A rubber track 150 mm wide is driven by lugs on its inside, and this wheel drives the lugs. They stand at 59 mm pitch along the cords, which lie 8.6 mm outside the band's inner face. Each lug is 46 mm wide and 16 mm high, about 30 mm thick at the band and 18 mm at its tip. The wheel sits on a 25 mm shaft with an 8 mm key, clamped between a collar 36 mm inboard of the track's middle and a bearing ring 33 mm outboard. Peak torque is 200 N m, at up to about 130 rpm, in mud and grit. 600 are needed a year.

Eleven lugs per turn put the cords at 11 × 59 / 2π = 103.3 mm radius, so the band runs on tooth tips of 95 mm radius. The gaps are 20 mm deep and leave 4 mm under a lug for dirt.

Teeth, web and long hub in one piece suit a sand casting in ductile iron, which also takes knocks from stones. The teeth are 48 mm wide, so they cover the full 46 mm of the lugs and spread the wear.

The mould parts in the middle of the web, with 1.5° draft to each side. The web thickens from 12 mm at the rim to 22 mm at the hub, so the hub can feed the rim as it cools. The hub is 50 mm in diameter and 69 mm long, and fills the space between collar and bearing.

Only the hub is machined: faced, bored to 25 mm and broached for the key. The teeth stay as cast.

CAD program (build123d, mm):

```python
"""Sprocket. +z points outward."""

import math
from build123d import *

KEY_W = 8
KEYWAY_RISE = 3.3
TRACK_X = 359
HORN_W = 46
PLATE_GAP = 66
SPROCKET_R = 95
SPROCKET_TEETH = 11
SPROCKET_W, TOOTH_W, TOOTH_EDGE, ROOT_R, RIM_R = HORN_W + 2, 20, 5, 75, 68  # the teeth bear on the whole width of the lugs
SPROCKET_WEBS, CAST_FILLET, DRAFT = (12, 22), 4, 1.5  # the web at the rim and at the hub, which feeds it
SPROCKET_HUB_D, SPROCKET_HUB_X = 50, 323
DRIVE_D = 25
OUTER_X = TRACK_X + PLATE_GAP
UCF = {20: (86, 64, 11, 25, 60, 30, 33, 31, 12), 25: (95, 70, 13, 27, 68, 35, 36, 34, 12), 30: (108, 83, 13, 31, 78, 42, 40, 38, 12)}


def face_of(edges):
    face = Face(Wire(edges))
    return face if face.normal_at().Z > 0 else -face


def outline(corners):
    """A polygon; a corner (x, y, r) is rounded."""
    points, ends, edges = [Vector(*c[:2]) for c in corners], [], []
    for k, corner in enumerate(corners):
        here = points[k]
        back, on = (points[k - 1] - here).normalized(), (points[(k + 1) % len(points)] - here).normalized()
        half, r = math.radians(back.get_angle(on)) / 2, corner[2] if len(corner) > 2 else 0
        run = r / math.tan(half)
        ends.append((here + back * run, here + (back + on).normalized() * (r / math.sin(half) - r) if r else None, here + on * run))
    for (start, middle, end), following in zip(ends, ends[1:] + ends[:1]):
        if middle is not None:
            edges.append(Edge.make_three_point_arc(start, middle, end))
        if (following[0] - end).length > 1e-6:
            edges.append(Edge.make_line(end, following[0]))
    return face_of(edges)


def lathe(profile):
    """The half section of a round piece, from points (radius, z)."""
    return Plane.XZ * outline(profile)


def block(xs, ys, zs, r=0, along=Axis.Z, mode=Mode.ADD):
    """A box between its limits, with its edges along one axis rounded (along=None: all of them)."""
    box = Solid.make_box(xs[1] - xs[0], ys[1] - ys[0], zs[1] - zs[0], Plane((xs[0], ys[0], zs[0])))
    add(box.fillet(r, box.edges().filter_by(along) if along else box.edges()) if r else box, mode=mode)


def rod(d, start, end, mode=Mode.ADD):
    """A cylinder from one point to another."""
    way = Vector(end) - Vector(start)
    add(Solid.make_cylinder(d / 2, way.length, Plane(start, z_dir=way)), mode=mode)


def keyway(bore, z0, z1):
    """The keyway of a hub, toward +x."""
    block((0, bore / 2 + KEYWAY_RISE), (-KEY_W / 2, KEY_W / 2), (z0, z1), mode=Mode.SUBTRACT)


SPROCKET_HUB_L = OUTER_X - UCF[20][6] - SPROCKET_HUB_X
SPROCKET_ENDS = (SPROCKET_HUB_X - TRACK_X, SPROCKET_HUB_X + SPROCKET_HUB_L - TRACK_X)


def make_sprocket_casting(stock):
    """The mould parts in the middle of the web, z = 0; stock: what stands on each end of the hub."""
    lean, half, hub, (thin, thick) = math.tan(math.radians(DRAFT)), SPROCKET_W / 2, SPROCKET_HUB_D / 2, (web / 2 for web in SPROCKET_WEBS)
    with BuildPart() as part:
        with BuildSketch() as rim:
            with PolarLocations(0, SPROCKET_TEETH, 180 / SPROCKET_TEETH):
                Rectangle(SPROCKET_R + 1, TOOTH_W, align=(Align.MIN, Align.CENTER))
            Circle(ROOT_R)
            Circle(SPROCKET_R, mode=Mode.INTERSECT)
            for r, corner in ((SPROCKET_R, TOOTH_EDGE), (ROOT_R, CAST_FILLET)):
                fillet([v for v in rim.vertices() if abs(math.hypot(v.X, v.Y) - r) < 0.01 and abs(v.Y) > 0.01], corner)
        extrude(amount=half)
        draft([face for face in part.faces() if abs(face.normal_at().Z) < 0.01], Plane.XY, DRAFT)
        mirror(about=Plane.XY)
        for s, end in zip((-1, 1), SPROCKET_ENDS):
            top = abs(end) + stock
            web = [(hub + (abs(end) - thick) * lean, thick, CAST_FILLET), (RIM_R - (half - thin) * lean, thin, CAST_FILLET)]
            pocket = [(hub - stock * lean, top), *web, (RIM_R, half), (RIM_R, top)]
            rod(2 * RIM_R, (0, 0, 0), (0, 0, s * top))
            revolve(lathe([(r, s * z, *rest) for r, z, *rest in pocket]), Axis.Z, mode=Mode.SUBTRACT)
    return part.part


bore, (inner, outer) = DRIVE_D / 2, SPROCKET_ENDS
with BuildPart() as part:
    add(make_sprocket_casting(0))
    revolve(lathe([(0, inner), (bore + 0.5, inner), (bore, inner + 0.5), (bore, outer - 0.5), (bore + 0.5, outer), (0, outer)]), Axis.Z, mode=Mode.SUBTRACT)
    keyway(DRIVE_D, inner, outer)

result = part.part
```
